Design the arm that carries one motor of a small quadcopter. One part must serve all four corners: 1,600 a year.

Measure from the craft's centre, along the arm. The root lies in a channel 10.05 mm wide that ends at 24 mm, under a flat deck that ends at about 26 mm. Two M3 screws pass upright at 7.5 and 20.5 mm. Neighbouring arms stand 72 degrees away on one side and 108 on the other.

The motor's axis is at 78.3 mm. It stands on top, held by four M2 × 4 screws from below, on a 12 mm circle at 45 degrees to the arm; its feet have 3.2 mm of thread. A 3.5 mm screw head turns with the shaft, only 0.05 mm above the arm. Provide an M3 clearance hole at 94 mm for an optional brace.

The motor pulls up with 6 N. A crash puts 50 N upward at 96 mm, and must leave no bend. Keep it light.

The crash decides the section. I rout the arm from 3 mm 7075-T6, 10 mm wide at the root and 9.2 beyond. A pocket 2 mm deep in the underside starts at 36 mm and widens toward the motor, so the stress stays nearly even as the moment falls. The worst place is near its start: 50 N × 58 mm / 9.5 mm³ = 305 MPa, against about 500 MPa yield.

The pocket runs on under the round motor pad and leaves a 1 mm floor. The M2 × 4 screws then get 3 mm of thread, and their heads stay inside the arm's thickness. A 5 mm hole clears the turning screw head.

The root ends in a blunt point with flanks at 36 degrees, which fits beside the nearer neighbour. The outline is symmetrical about its axis, so one arm fits every corner. There is also a 7 × 4 mm slot between the root screws.

The part in build123d (millimetres):

```python
"""Arm. One arm serves all four corners. With its two screws out, it slides out of its channel."""

import math
from build123d import *

M2_CLEAR = 2.2
M3_CLEAR = 3.2
ARM_T = 3
ARM_ANGLE, MOTOR_R = 36, 78.3  # a wide X with a diagonal of 156.6
ARM_W, PAD_R, TIP_OUT, TIP_R, NECK_R = 9.2, 10.2, 15.7, 3.8, 8
ROOT_W, ROOT_FROM, ROOT_TO, ROOT_TAPER, ROOT_APEX = 10, 3.5, 25, 31, 0.5
ARM_SCREW_R = (7.5, 20.5)
ROOT_SLOT = (7, 4)
POCKET_FROM, POCKET_END_R, POCKET_RIM, ARM_FLOOR = 36, 1.6, 1.2, 1  # the pocket under arm and pad widens as the bending moment falls
MOTOR_PCD, SHAFT_HOLE = 12, 5  # four M2 on a 12 mm circle


def polar(r, angle):
    return r * math.cos(math.radians(angle)), r * math.sin(math.radians(angle))


def rounded(corners):
    """A polygon through (x, y, corner radius)."""
    with BuildSketch(mode=Mode.PRIVATE) as sketch:
        with BuildLine():
            Polyline(*[c[:2] for c in corners], close=True)
        make_face()
        for x, y, r in corners:
            if r:
                fillet(sketch.vertices().sort_by_distance((x, y, 0))[0], r)
    face = sketch.sketch.face()
    return face if face.normal_at().Z > 0 else -face


MOTOR_FEET = [polar(MOTOR_PCD / 2, 45 + 90 * k) for k in range(4)]
ROOT_SLOT_R = sum(ARM_SCREW_R) / 2


def motor_pad(inset=0.0):
    """The round pad under the motor, drawn out to the arm's tip."""
    lean = math.degrees(math.acos((PAD_R - TIP_R) / TIP_OUT))
    (px, py), (tx, ty) = polar(PAD_R - inset, lean), polar(TIP_R - inset, lean)
    with BuildSketch(mode=Mode.PRIVATE) as pad:
        Circle(PAD_R - inset)
        Polygon((px, -py), (TIP_OUT + tx, -ty), (TIP_OUT + tx, ty), (px, py), align=None)
        with Locations((TIP_OUT, 0)):
            Circle(TIP_R - inset)
    return Pos(MOTOR_R, 0) * pad.sketch.face()


def arm_pocket():
    """A channel that widens from the arm's middle into the room under the motor, and ends short of the tip's hole."""
    half, neck, end = ARM_W / 2 - POCKET_RIM, MOTOR_R - PAD_R, MOTOR_R + TIP_OUT - M3_CLEAR / 2 - POCKET_RIM
    channel = rounded([(POCKET_FROM, -POCKET_END_R - 0.1, POCKET_END_R), (neck, -half, 0), (MOTOR_R, -half, 0),
                       (MOTOR_R, half, 0), (neck, half, 0), (POCKET_FROM, POCKET_END_R + 0.1, POCKET_END_R)])
    room = motor_pad(POCKET_RIM)
    with BuildSketch(mode=Mode.PRIVATE) as pocket:
        add([channel, room])
        fillet(pocket.vertices().filter_by_position(Axis.X, neck + 0.1, MOTOR_R), 3)
        Rectangle(2 * end, 2 * PAD_R, mode=Mode.INTERSECT)
        fillet(pocket.vertices().group_by(Axis.X)[-1], POCKET_END_R)
    return pocket.sketch.face()


slope, root, half = math.tan(math.radians(ARM_ANGLE)), ROOT_W / 2, ARM_W / 2
flank = [(ROOT_FROM, (ROOT_FROM - ROOT_APEX) * slope, 1), (ROOT_APEX + root / slope, root, 1), (ROOT_TO, root, 12), (ROOT_TAPER, half, 12), (MOTOR_R, half, 0)]
beam = rounded(flank + [(x, -y, r) for x, y, r in reversed(flank)])
pad, pocket = motor_pad(), arm_pocket()
with BuildPart() as arm:
    with BuildSketch() as outline:
        add([beam, pad])
        fillet(outline.vertices().filter_by_position(Axis.X, MOTOR_R - PAD_R, MOTOR_R - 1), NECK_R)
        with Locations((ROOT_SLOT_R, 0)):
            SlotOverall(*ROOT_SLOT, mode=Mode.SUBTRACT)
    extrude(amount=ARM_T)
    extrude(pocket, ARM_T - ARM_FLOOR, dir=(0, 0, 1), mode=Mode.SUBTRACT)
    with Locations(*[(r, 0) for r in ARM_SCREW_R], (MOTOR_R + TIP_OUT, 0)):
        Hole(M3_CLEAR / 2)
    with Locations((MOTOR_R, 0)):
        Hole(SHAFT_HOLE / 2)
        with Locations(*MOTOR_FEET):
            Hole(M2_CLEAR / 2)

result = arm.part
```
